Two upright plates, inner faces 20 mm apart, carry the camera of an outdoor racing quadcopter over its circuit boards. Measure y aft from the boards' centre and z up from the deck.

The boards pass through the plate's plane within y = ±13.5, up to z = 19.2; column tops at y = ±10 reach 22.2, and wires reach y = ±18 below z = 8. The camera pivots on an M2 screw at (−31.3, 21), clamped on a 5 mm washer. On the right side an M2 stop screw, 6.2 mm from the pivot, must be halted 30° either side of straight down. M3 screws enter cross posts at (−17.3, 31) and (23.4, 3.5). A 1 mm board has a 5 mm high tab at (23.1, 12).

The 3 mm deck offers a slot from y = −30.8 to −24.9, 2.4 mm wide, and an edge notch from 19.9 to 23.1. The battery lies 3 mm below the deck's underside. Expect 5 N at the pivot in a knock. Cheap; 12,000 a year.

The boards are wider than the gap between the plates, so each plate has to be an arch that stands on the deck ahead of them and behind them. I rout it from 2 mm sheet of 3K carbon and epoxy laminate, which slides into the 2.4 mm slot with room to swing. With no countersinks or pockets, one piece serves left and right and is cut in one set-up.

Each foot is a 3 mm tab with a hook reaching 2.5 mm forward under the deck. The nose hook slides home first; the tail tab then swings into its notch and stops the plate sliding back. Corner reliefs of 0.55 mm radius let the shoulders sit flat.

A 6.2 mm boss round the pivot hole backs the whole washer. Below it, a window has two straight edges placed so that the stop screw's flank meets them at the two ends of travel. A second window above saves weight. The board's slot is 1.2 mm wide, 0.1 mm clear on each face.

CAD program (FreeCAD, mm):

```python
"""Side plate, drawn lying flat: x here is the brief's y, y here is its z, and the thickness runs along z."""

import math

import FreeCAD as App
import Part
from FreeCAD import Vector

PLATE_T = 3
M2_CLEAR, M3_CLEAR = 2.2, 3.2
SIDE_T = 2
RIM = [(-33, 0), (-40, 8.3), (-44.1, 19.5), (-41.3, 29), (-31, 34.7), (-15, 34.7), (5, 29.8), (22, 20.8), (29.5, 9.5), (26, 0)]
ARCH = [(-27.7, 0), (-26.6, 8), (-22.6, 20.3), (-14, 27), (-4, 28.2), (10, 24.7), (18.5, 18.3), (21.2, 10.5), (20.5, 3.5), (20, 0)]
BROW = [(-39.6, 17.2), (-40, 22.5), (-36, 28.3), (-30, 30.7), (-23, 31.3)]  # curved edge of the upper nose window
BROW_SILL = [(-24.8, 25.2), (-31.3, 22.8)]
CHIN = [(-38.9, 13.8), (-35.4, 9.3), (-29.8, 6.2)]  # curved edge of the lower nose window
CHIN_LINTEL = [(-26, 19.8), (-31.3, 19)]
PIVOT_BOSS_D = 6.2
WINDOW_R = 1.05
PIVOT = (-31.3, 21)
POSTS = [(-17.3, 31), (23.4, 3.5)]  # upper and rear
TAIL_SLOT = (23.1, 12)
TENON_W, HOOK_L, HOOK_H, LEAD_IN = 3, 2.5, 2.3, 0.5
TENONS = [(ARCH[0][0] - TENON_W / 2, -1), (ARCH[-1][0] + TENON_W / 2, 1)]  # middle of each, and the side that its shoulder lies on
TAB_PLAY = 0.1
HOOK_GAP = PLATE_T + 0.1
RELIEF_R = 0.55  # corner relief for a 1 mm cutter
TAIL_T = 1
TAIL_TAB_H = 5


def relief(corner, sx, sy):
    """Middle of the cutter relief in an inside corner that opens toward (sx, sy)."""
    return corner[0] + sx * RELIEF_R * 0.65, corner[1] + sy * RELIEF_R * 0.65


def spline(points):
    """Smooth curve through the points."""
    curve = Part.BSplineCurve()
    curve.interpolate([Vector(x, y, 0) for x, y in points])
    return curve


def line(start, end):
    return Part.LineSegment(start, end).toShape()


def prism(edges):
    """Closed outline, extruded to the thickness of the plate."""
    return Part.Face(Part.Wire(edges)).extrude(Vector(0, 0, SIDE_T))


def drill(center, radius):
    return Part.makeCylinder(radius, SIDE_T, Vector(center[0], center[1], 0))


def round_corner(corner, end, other, inside):
    """Fillet between the line from corner to end and the other edge: its end on the line, its arc, its end on the other edge."""
    along = (end - corner).normalize()
    across = Vector(-along.y, along.x, 0)
    if across.dot(inside - corner) < 0:
        across = across * -1
    # slide the middle of the fillet along the line until it is one radius from the other edge
    low, high = 0.0, (end - corner).Length
    for _ in range(45):
        step = (low + high) / 2
        middle = corner + along * step + across * WINDOW_R
        nearest = Part.Vertex(middle).distToShape(other)
        if nearest[0] < WINDOW_R:
            low = step
        else:
            high = step
    on_line = corner + along * step
    on_other = nearest[1][0][1]
    crown = middle + (corner - middle).normalize() * WINDOW_R
    return on_line, Part.Arc(on_line, crown, on_other).toShape(), on_other


def boss_crossing(start, end):
    """Where the line from start, inside the pivot boss, leaves the boss on its way to end."""
    along = (end - start).normalize()
    to_pivot = Vector(*PIVOT, 0) - start
    reach = to_pivot.dot(along)
    return start + along * (reach + math.sqrt((PIVOT_BOSS_D / 2) ** 2 - to_pivot.dot(to_pivot) + reach ** 2))


def window(curve, corners):
    """Nose window with rounded corners, cut back around the pivot boss."""
    bow = spline(curve)
    bow_edge = bow.toShape()
    pivot = Vector(*PIVOT, 0)
    boss = Part.Circle(pivot, Vector(0, 0, 1), PIVOT_BOSS_D / 2).toShape()
    start, end = Vector(*curve[0], 0), Vector(*curve[-1], 0)
    inside = Vector(*curve[len(curve) // 2], 0)
    bend, hub = [Vector(*p, 0) for p in corners]
    near, far = boss_crossing(hub, bend), boss_crossing(hub, start)

    a_line, a_arc, a_bow = round_corner(end, bend, bow_edge, inside)
    b_line, b_arc, b_next = round_corner(bend, end, line(bend, near), inside)
    c_line, c_arc, c_boss = round_corner(near, bend, boss, inside)
    d_line, d_arc, d_boss = round_corner(far, start, boss, inside)
    e_line, e_arc, e_bow = round_corner(start, far, bow_edge, inside)
    boss_top = pivot + (hub - pivot).normalize() * (PIVOT_BOSS_D / 2)
    return prism([
        bow.toShape(bow.parameter(e_bow), bow.parameter(a_bow)),
        a_arc,
        line(a_line, b_line),
        b_arc,
        line(b_next, c_line),
        c_arc,
        Part.Arc(c_boss, boss_top, d_boss).toShape(),
        d_arc,
        line(d_line, e_line),
        e_arc,
    ])


plate = prism([
    spline(RIM).toShape(),
    line(Vector(*RIM[-1], 0), Vector(*ARCH[-1], 0)),
    spline(ARCH).toShape(),
    line(Vector(*ARCH[0], 0), Vector(*RIM[0], 0)),
])

tenons, cutters = [], []
for y, way in TENONS:
    front, back, sole = y - TENON_W / 2, y + TENON_W / 2, -HOOK_GAP - HOOK_H
    toe = front - HOOK_L
    points = [(front, 0), (front, -HOOK_GAP), (toe + LEAD_IN, -HOOK_GAP), (toe, -HOOK_GAP - LEAD_IN / 2), (toe, sole + HOOK_H / 2), (front - LEAD_IN, sole),
              (back - LEAD_IN, sole), (back, sole + LEAD_IN), (back, 0), (front, 0)]
    outline = Part.makePolygon([Vector(px, py, 0) for px, py in points])
    tenons.append(Part.Face(outline).extrude(Vector(0, 0, SIDE_T)))
    for center in (relief((y + way * TENON_W / 2, 0), way, -1), relief((front, -HOOK_GAP), -1, 1)):
        cutters.append(drill(center, RELIEF_R))
plate = plate.multiFuse(tenons).removeSplitter()

cutters += [window(BROW, BROW_SILL), window(CHIN, CHIN_LINTEL)]

slot_x, slot_y = TAIL_SLOT
slot_r = (TAIL_T + 2 * TAB_PLAY) / 2
left, right = slot_x - slot_r, slot_x + slot_r
bottom, top = slot_y - (TAIL_TAB_H - 0.4) / 2, slot_y + (TAIL_TAB_H - 0.4) / 2
cutters.append(prism([
    line(Vector(right, bottom, 0), Vector(right, top, 0)),
    Part.Arc(Vector(right, top, 0), Vector(slot_x, top + slot_r, 0), Vector(left, top, 0)).toShape(),
    line(Vector(left, top, 0), Vector(left, bottom, 0)),
    Part.Arc(Vector(left, bottom, 0), Vector(slot_x, bottom - slot_r, 0), Vector(right, bottom, 0)).toShape(),
]))

for post in POSTS:
    cutters.append(drill(post, M3_CLEAR / 2))
cutters.append(drill(PIVOT, M2_CLEAR / 2))

for cutter in cutters:
    plate = plate.cut(cutter)

result = plate.removeSplitter()
Part.show(result)
```
